A linear slide's belt is tensioned by a screw whose head pulls on this cover. The cover also closes the end block. Datum: base face and centre line.

Requirements:
- Sits on the block's end face: 70 mm wide up to 29 mm height, 48 mm wide from there to 54 mm, and should finish flush with it
- Block opening behind it: 37.1 mm wide and 38.1 mm high with its chamfer, centred about 32 mm up; the cover may not enter it, since the tensioner comes right up to it
- Tension screw: M4, 7 mm head, on the centre line 30 mm up, pulling inward with up to 663 N
- Block screws: M5 at (28, 21) and (-28, 5.5), passing through
- Comes off for every belt change
- Indoors; 1,200 a year

The screw's pull lands in the middle of an opening, so bending sets the thickness. Taken as a strip across the opening, the moment is 663 × 37.1 / 4 = 6,150 N mm. The weakest width is 38.1 less the 4.5 mm hole, or 33.6 mm. At 3.04 mm thick the stress is 6,150 / (33.6 × 3.04² / 6) = 119 MPa, against about 190 MPa yield for 5052-H32. A 2 mm plate would reach 275 MPa and stay dished.

Nothing else needs depth, so the part is a flat laser-cut plate. Its outline repeats the block's stepped shape and rounded corners. Two 5.5 mm holes pass the M5 screws and one of 4.5 mm passes the tension screw. The inner face is plain, which leaves the tensioner its full travel. Tumbling removes the burrs before painting.

The model, in FreeCAD:

```python
"""End block cover."""

import math

import FreeCAD as App
import Part
from FreeCAD import Vector

BODY_W = 70
LEDGE_Z = 29
UPPER_W = 48
EDGE_R = 3
PORT_Y = 28
PORT_LOW = 5.5
PORT_HIGH = 21
PLATE_T = 3.04                                         # sheet thickness
END_H = 54
END_R = 2.5
TENSION_Z = 30
SCREWS = {3: (0.5, 3.4, 5.5, 2.5), 4: (0.7, 4.5, 7, 3), 5: (0.8, 5.5, 8.5, 4), 6: (1, 6.6, 10, 5)}
CLEAR = {d: row[1] for d, row in SCREWS.items()}
END_SCREWS = [(PORT_Y, PORT_HIGH), (-PORT_Y, PORT_LOW)]


def outline(corners):
    """A face through corners (u, v) or (u, v, radius)."""
    points = [Vector(c[0], c[1], 0) for c in corners]
    spans = []
    for i, c in enumerate(corners):
        p = points[i]
        if len(c) == 3:
            radius = c[2]
            back = (points[i - 1] - p).normalize()
            ahead = (points[(i + 1) % len(points)] - p).normalize()
            half_angle = back.getAngle(ahead) / 2
            reach = radius / math.tan(half_angle)
            middle = p + (back + ahead).normalize() * (radius / math.sin(half_angle) - radius)
            spans.append((p + back * reach, middle, p + ahead * reach))
        else:
            spans.append((p,))
    edges = []
    for i, span in enumerate(spans):
        edges.append(Part.LineSegment(spans[i - 1][-1], span[0]).toShape())
        if len(span) == 3:
            edges.append(Part.Arc(*span).toShape())
    return Part.Face(Part.Wire(edges))


def both_sides(half):
    return half + [(-c[0], *c[1:]) for c in reversed(half)]


def end_outline():
    return outline(both_sides([(BODY_W / 2, 0, END_R), (BODY_W / 2, LEDGE_Z, END_R), (UPPER_W / 2, LEDGE_Z, 1), (UPPER_W / 2, END_H, EDGE_R)]))


cover = end_outline().extrude(Vector(0, 0, PLATE_T))
holes = [Part.makeCylinder(CLEAR[5] / 2, PLATE_T + 2, Vector(x, y, -1)) for x, y in END_SCREWS]
holes.append(Part.makeCylinder(CLEAR[4] / 2, PLATE_T + 2, Vector(0, TENSION_Z, -1)))
cover = cover.cut(holes)

result = cover
Part.show(result)
```
